- Splits one compressed air supply into three on a robot tool. One is used on the arm and one on the tool, so 24 are needed a year.
- Air: filtered, 6 bar. The supply comes through a G1/8 elbow on an 8 mm tube with 6 mm bore.
- Three outlets, all on one side, take G1/8 push-in fittings with 13 mm hexagons, 15 mm over the corners. The fittings' threads are 6 mm long.
- The supply enters at one end, at right angles to the outlets.
- Mounting: a flat aluminium wall, at least 6.35 mm thick, with two M4 threads 56 mm apart. Screws must not stand out behind the wall.
- The block is shaken with every robot cycle.

One straight gallery with three cross ports is the simplest passage to drill. The block is 76 x 28 x 19 mm, milled from 6061-T6 plate.

The gallery is 6 mm, the bore of the supply tube. It is drilled 62 mm deep from the inlet end and stops under the last outlet, so no second end needs a plug. The outlets stand 20 mm apart, which leaves 5 mm between the fittings' corners.

The gallery lies 4 mm off the middle, toward the outlets. The two screws pass on the other side, 9 mm off the middle, with almost 8 mm of metal between screw hole and gallery. A thickness of 19 mm leaves more than 4 mm around each G1/8 thread.

Counterbores 4.5 mm deep hide the M4 heads. They leave 14.5 mm under the head, so an M4 x 20 screw enters the wall by 5.5 mm.

CAD program (CadQuery, mm):

```python
"""Air manifold."""

import cadquery as cq

G18 = 9.73  # G1/8 air port, ISO 228
PITCH = {3: 0.5, 4: 0.7, 5: 0.8, 6: 1, 8: 1.25, G18: 0.907, 10: 1.5, 12: 1, 16: 1.5}
TAP_DRILL = {3: 2.5, 4: 3.3, 5: 4.2, 6: 5, 8: 6.8, G18: 8.8, 10: 8.5, 12: 11, 16: 14.5}
CLEARANCE = {3: 3.4, 4: 4.5, 5: 5.5, 6: 6.6, 8: 9}
COUNTERBORE = {3: 6.5, 4: 8, 5: 9.5, 6: 11, 8: 14}
SINK = {4: 4.5, 5: 5.5, 6: 6.5, 8: 8.5}  # depth of a counterbore that just hides the head
DRILL_POINT = 0.3  # length of a 118 degree point over its diameter
PORT_DEPTH = {5: 5, G18: 7}
MANIFOLD_L, MANIFOLD_W, MANIFOLD_T, GALLERY_Y, GALLERY_D = 76, 28, 19, 4, 6
MANIFOLD_OUTLETS, MANIFOLD_SCREWS = (-24, -4, 16), [(-28, -9), (28, -9)]


def drilled_hole(*wall):
    """A stepped hole from the origin along -y, as (diameter, depth) along its wall."""
    points = [(0, 0)] + [(d / 2, -depth) for d, depth in wall]
    return cq.Workplane("XY").polyline(points).close().revolve(360, (0, 0), (0, 1))


def blind(d, depth):
    return drilled_hole((d, 0), (d, depth), (0, depth + DRILL_POINT * d))


def tapped(d, depth):
    core, drilled = TAP_DRILL[d], depth + 3 * PITCH[d]
    return drilled_hole(
        (d, 0), (d, depth), (core, depth), (core, drilled), (0, drilled + DRILL_POINT * core)
    )


def make_air_manifold():
    block = (
        cq.Workplane("XY")
        .box(MANIFOLD_L, MANIFOLD_W, MANIFOLD_T, centered=(True, True, False))
        .edges("|Z")
        .fillet(1.5)
    )

    # inlet port and gallery, drilled from the +x end
    for hole in (
        tapped(G18, PORT_DEPTH[G18]),
        blind(GALLERY_D, MANIFOLD_L / 2 - MANIFOLD_OUTLETS[0]),
    ):
        block = block.cut(
            hole.rotate((0, 0, 0), (0, 0, 1), -90).translate(
                (MANIFOLD_L / 2, GALLERY_Y, MANIFOLD_T / 2)
            )
        )

    # outlet ports in the +y side
    outlet = tapped(G18, PORT_DEPTH[G18] - 0.5)
    for x in MANIFOLD_OUTLETS:
        block = block.cut(outlet.translate((x, MANIFOLD_W / 2, MANIFOLD_T / 2)))

    # mounting screws
    return (
        block.copyWorkplane(cq.Workplane("XY", origin=(0, 0, MANIFOLD_T)))
        .pushPoints(MANIFOLD_SCREWS)
        .cboreHole(CLEARANCE[4], COUNTERBORE[4], SINK[4])
    )


result = make_air_manifold()
```
